Four keyed hubs on a grinding machine must be kept from sliding off their shafts: two handwheels, a feed gear and a motor's belt pulley. One part should do for all four, which makes 120 a year.
- Each shaft ends 1 mm inside its hub's outer face and has an M8 thread in its end. The cap screw's head is 13 across.
- Three bores are 16 across, with keyways that reach 10.3 from the axis. The pulley's bore is 19, and its keyway reaches 12.3.
- The pulley is only 33 across. Its endless belt is slipped on over this part.
- The key must not be able to work out.
- Handwheels are pulled and pushed by hand; the pulley runs at 3450 rpm. Oil and coolant mist get at all of them.

The pulley sets the outside diameter. The part has to cover a keyway that reaches 12.3 mm from the axis, yet stay under the pulley's 33 so that the belt slips over it. At 32 across it does both, and it covers the smaller keyways too.

It is 4 thick. Between the screw's head and the edge of the largest bore only a ring 3 mm wide is unsupported, so the washer bends little as the screw is tightened. Since the shaft ends 1 mm short, the washer bears on the hub and clamps it. The hole is 9, normal clearance for M8.

It is turned and parted from free-cutting bar, then faced on its back. That is quick work for 120 plain rings a year. Both rims have 0.5 chamfers, and the washer is blackened against rust.

The part in CadQuery (millimetres):

```python
"""End washer."""

import cadquery as cq

CLEARANCE = {4: 4.5, 5: 5.5, 6: 6.6, 8: 9, 10: 11, 12: 13.5, 16: 17.5}

# the screws in shaft ends are set with thread locker
washer = (
    cq.Workplane("XY")
    .circle(32 / 2)
    .circle(CLEARANCE[8] / 2)
    .extrude(4)
    .edges("%CIRCLE")
    .edges(cq.selectors.RadiusNthSelector(-1))
    .chamfer(0.5)
)

result = washer
```
